- A radio antenna in a tubular insulating shell stands on a metal plate on top of a spacecraft's mast. Eight of these brackets, evenly spaced, steady the shell.
- Shell: 250 mm outside, 385 mm high, upright on the plate. With its contents it weighs 3 kg, centred 300 mm up.
- Plate: 2 mm thick, with a 4.5 mm hole for each bracket at radius 146 mm from the shell's axis. It can be reached from below.
- Near the brackets, other screw heads begin at radius 184 mm.
- The bracket stands in the antenna's field and mustn't conduct.
- Launch shakes the antenna sideways at 7 g.
- 24 a year.

Metal is ruled out beside the antenna, so the bracket is phenolic laminate, milled from 15 mm plate.

It is a slim triangle: 48 mm long at the foot and 225 mm high, running out to 2 mm at the top. So it supports the shell over more than half its height, and the foot ends at radius 173, clear of the screw heads. Its back is flat. Against a 250 mm tube the gap at its edges is 7.5²/250 = 0.2 mm, which the adhesive fills.

One M4 thread, 12 mm deep, enters the foot 21 mm from the shell. It runs into the laminate's edge, where layers can split; the 15 mm thickness leaves 5.5 mm on each side.

At 7 g the shell tips with 3 x 69 x 0.3 = 62 N m. The most loaded screw of eight then pulls with 2 x 62/(8 x 0.146) = 106 N, little for 10 mm of thread.

The part in CadQuery (millimetres):

```python
"""Omni gusset: x runs outward from the shell's outside, 125 from its axis, y up from the plate, and z across the thickness."""

import cadquery as cq

OMNI = (250, 3, 385)
GUSSET = (48, 225, 15)
GUSSET_SCREW = 146
PITCH = {3: 0.5, 4: 0.7, 5: 0.8, 6: 1, 8: 1.25, 10: 1.5}


def drilled(plane, d, depth):
    return cq.Workplane(plane).circle(d / 2).extrude(-depth)


def tapped(plane, d, depth):
    core = drilled(plane, round(d - PITCH[d] + 0.01, 1), depth + 3 * PITCH[d])
    return drilled(plane, d, depth).union(core)


width, height, thick = GUSSET
screw = cq.Plane.named("XZ", origin=(GUSSET_SCREW - OMNI[0] / 2, 0, 0))

result = (
    cq.Workplane("XY")
    .polyline([(0, 0), (width, 0), (width, 4), (2, height), (0, height)])
    .close()
    .extrude(thick / 2, both=True)
    .cut(tapped(screw, 4, 12))
)
```
